The base of a benchtop vacuum oven carries up to 65 kg of oven and 32 kg of samples on four feet, 9 mm high, which stand 18.8 mm before and 569.8 mm behind the cabinet's front face, 198.6 mm off the middle; each foot's M4 screw goes into a tapped steel plate, 40 × 40 × 4 mm, welded into that corner of the base. Its top, 160 mm above the bench, keeps heat from the controls inside and takes the chamber's supports by M6 screws 33 and 393 mm behind that face, 200 mm off the middle; heater wires pass through it, and two gas tubes climb through its rear edge, 576 mm behind the face and 160 and 176 mm toward the latch side. It reaches 40 mm forward under the door, holds a 353 × 140 mm control panel centred 38.5 mm toward the latch side and 83 mm up, fits between cover sides 442 mm apart, and gets removable bottom and rear panels; 600 a year.

About 97 kg rests on four feet, 240 N each (97 × 9.81 / 4), and the controls inside must stay within reach. So the base is an upside-down pan, laser-cut and folded from 1.2 mm DC01 steel and powder-coated.

The supports' screws stand 20 mm from the side walls. Their load goes into walls 151 mm high and hardly bends the thin deck. Sheet of 1.2 mm holds little more than one M6 thread, so those four holes are 8.7 mm, for clinch nuts.

Returns 38 mm wide along the bottom take the feet and six of the bottom plate's eight screws, and leave the middle open. Alone they would bend under the feet: 240 N at 21 mm from the wall, on some 45 mm of 1.2 mm sheet, makes about 470 MPa (240 × 21 × 6 / (45 × 1.2²)), and DC01 yields at 280 MPa or less. So the tapped plates over the feet are welded to the walls too, and lead the load into them. Flanges of 18 mm at the back take the rear panels. A notch of 36 × 60 mm, open to the rear, lets the gas tubes go in from behind. The window for the controls is 329 × 116 mm, which leaves a 12 mm rim behind the panel for its screws.

The part in build123d (millimetres):

```python
"""Base. An upside-down pan: deck and ledge, front wall with the panel's window, sides with returns and rear flanges."""

from build123d import *

PX = (1, 0, 0)
NX = (-1, 0, 0)
PY = (0, 1, 0)
PZ = (0, 0, 1)
NZ = (0, 0, -1)
SIDES = (-1, 1)
CLEAR = {3: 3.4, 4: 4.5, 5: 5.5, 6: 6.6}  # clearance holes
CLINCH = {6: (8.7, 11, 4)}  # self-clinching nuts: shank, body, height
TAPPING_PILOT, TAPPING_CLEAR, PANEL_PILOT = 2.7, 4, 3.2  # for tapping screws of 3.5, and of 4.2 in the control panel
WIDTH = 444
DEPTH = 592
HALF = WIDTH / 2
SKIN, SHEET = 1.0, 1.2
BACK_X = SKIN - DEPTH
SEAM = 0.3
REAR_FLANGE = 18
BASE_Z, DECK_Z, BASE_X = 9, 160, 40
BASE_HALF = HALF - SKIN
UNDER_DECK = DECK_Z - SHEET
BASE_RETURN = 38
COVER_SCREW_PITCH = 155
COVER_SCREWS = [(-54 - COVER_SCREW_PITCH * i, 150) for i in range(4)]
REAR_SEAM_Z = DECK_Z - REAR_FLANGE
REAR_SCREW_EDGE, REAR_SCREW_Y = 11, 110
DECK_END_SCREWS = [(s * REAR_SCREW_Y, DECK_Z - REAR_SCREW_EDGE) for s in SIDES]
SERVICE_SCREWS = [(s * (HALF - REAR_SCREW_EDGE), z) for s in SIDES for z in (30, 120)]
APRON_SCREWS = [(-9, y) for y in (-200, 0, 200)]
FOOT_INSET = 20
FOOT_Y = BASE_HALF - 2 * SHEET - FOOT_INSET
FEET = [(x, s * FOOT_Y) for x in (BASE_X - SHEET - FOOT_INSET, BACK_X + SHEET + FOOT_INSET) for s in SIDES]
BOTTOM_SCREWS = [(x, s * FOOT_Y) for x in (-20, -275, -530) for s in SIDES]
TUBE_NOTCH = (-555, 135, 195)  # front end and sides of the deck's notch for the risers
HOOPS, FIRST_HOOP, HOOP_PITCH = 4, -33, 120
HOOP_X = [FIRST_HOOP - HOOP_PITCH * i for i in range(HOOPS)]
BAY_X = [x - HOOP_PITCH / 2 for x in HOOP_X]
SUPPORT_X = [HOOP_X[0], HOOP_X[-1]]
SUPPORT_SCREW_Y = 200
SUPPORT_SCREWS = [(x, s * SUPPORT_SCREW_Y) for x in SUPPORT_X for s in SIDES]
CHAMBER_EARTH_AT = (BAY_X[2], 10)
HEATER_HOLES = [(x, s * 160) for s in SIDES for x in BAY_X]
EARTH_HOLE, CAPILLARY_HOLES = (CHAMBER_EARTH_AT[0], -45), [(-574, -160), (-574, 95)]
WIRE_HOLES = [*HEATER_HOLES, EARTH_HOLE, *CAPILLARY_HOLES]
WIRE_HOLE_D = 16
CONTROL_Z = 83
PANEL_AT = (38.5, CONTROL_Z)
PANEL_WINDOW = (329, 116, 5)  # in the base: width, height, radius
PANEL_SCREWS = [(PANEL_AT[0] + 128.5 * i, CONTROL_Z + 65 * s) for s in SIDES for i in (-1, 0, 1)]


def block(xs, ys, zs, mode=Mode.ADD):
    """A box between two x, two y and two z."""
    with Locations(Vector(sum(xs), sum(ys), sum(zs)) / 2):
        Box(*(abs(b - a) for a, b in (xs, ys, zs)), mode=mode)


def both(half, middle=0):
    return middle - half, middle + half


def outline(points):
    """A polygon; a third number rounds that corner."""
    with BuildSketch() as sketch:
        Polygon(*[p[:2] for p in points], align=None)
        for x, y, radius in (p for p in points if len(p) == 3):
            fillet(sketch.vertices().sort_by_distance((x, y, 0))[0], radius)
    return sketch.sketch


def rounded(width, height, radius, at=(0, 0)):
    return outline([(at[0] + u * width / 2, at[1] + v * height / 2, radius) for u, v in ((-1, -1), (1, -1), (1, 1), (-1, 1))])


def prism(sketch, axis, span, mode=Mode.ADD):
    """Extrudes a sketch over a span of X (sketched in y, z), Y (in x, z) or Z (in x, y)."""
    plane, way = {"X": (Plane.YZ, PX), "Y": (Plane.XZ, PY), "Z": (Plane.XY, PZ)}[axis]
    extrude(Pos(Vector(way) * min(span)) * (plane * sketch), amount=abs(span[1] - span[0]), dir=way, mode=mode)


def folded(line, t, bend=1):
    """The section of a sheet that lies to the left of a mould line, bent to an inside radius of so many thicknesses."""
    inside, outside = (bend * t,), (bend * t + t,)
    points = [Vector(p) for p in line]
    ways = [(b - a).normalized() for a, b in zip(points, points[1:])]
    near, far = [], []
    for point, a, b in zip(points, [ways[0], *ways], [*ways, ways[-1]]):
        across = point + Vector(-a.Y - b.Y, a.X + b.X) * (t / (1 + a.dot(b)))
        radii = ((), ()) if a is b else (outside, inside) if a.cross(b).Z > 0 else (inside, outside)
        near.append((point.X, point.Y, *radii[0]))
        far.append((across.X, across.Y, *radii[1]))
    return outline(near + far[::-1])


def rod(points, way, d, length, mode=Mode.ADD):
    with Locations(*[Plane(p, z_dir=way) for p in points]):
        Cylinder(d / 2, length, align=(Align.CENTER, Align.CENTER, Align.MIN), mode=mode)


def holes(points, way, d, depth):
    rod(points, way, d, depth, Mode.SUBTRACT)


bend, side, front = 2 * SHEET, BASE_HALF, BASE_X - SHEET - SEAM
length = (BACK_X + bend, BASE_X - bend)
with BuildPart() as part:
    prism(folded([(side - BASE_RETURN, BASE_Z), (side, BASE_Z), (side, DECK_Z), (-side, DECK_Z), (-side, BASE_Z), (BASE_RETURN - side, BASE_Z)], SHEET), "X", length)
    prism(folded([(BASE_X, BASE_Z), (BASE_X, DECK_Z), (0, DECK_Z)], SHEET), "Y", both(side - bend))
    block((BASE_X - SHEET, BASE_X), both(side), (BASE_Z, DECK_Z - bend))
    prism(folded([(BACK_X + REAR_FLANGE, DECK_Z), (BACK_X, DECK_Z), (BACK_X, REAR_SEAM_Z)], SHEET), "Y", (REAR_FLANGE + 1 - side, TUBE_NOTCH[1]))
    for s in SIDES:
        block((0, front), (s * side, s * (side - SHEET)), (BASE_Z + bend, DECK_Z - bend))
        prism(folded([(BACK_X + REAR_FLANGE, s * side), (BACK_X, s * side), (BACK_X, s * (side - REAR_FLANGE))][::s], SHEET), "Z", (BASE_Z + bend, DECK_Z - bend))
        holes([(x, s * side, z) for x, z in COVER_SCREWS], (0, -s, 0), TAPPING_PILOT, SHEET)
    block((BACK_X, TUBE_NOTCH[0]), TUBE_NOTCH[1:], (UNDER_DECK, DECK_Z), Mode.SUBTRACT)
    prism(rounded(*PANEL_WINDOW, PANEL_AT), "X", (BASE_X - SHEET, BASE_X), Mode.SUBTRACT)
    holes([(BASE_X, y, z) for y, z in PANEL_SCREWS], NX, PANEL_PILOT, SHEET)
    holes([(BACK_X, y, z) for y, z in DECK_END_SCREWS + SERVICE_SCREWS], PX, TAPPING_PILOT, SHEET)
    for places, d in ((APRON_SCREWS, TAPPING_CLEAR), (SUPPORT_SCREWS, CLINCH[6][0]), (WIRE_HOLES, WIRE_HOLE_D)):
        holes([(x, y, DECK_Z) for x, y in places], NZ, d, SHEET)
    for places, d in ((FEET, CLEAR[4]), (BOTTOM_SCREWS, TAPPING_PILOT)):
        holes([(x, y, BASE_Z) for x, y in places], PZ, d, SHEET)

result = part.part
```
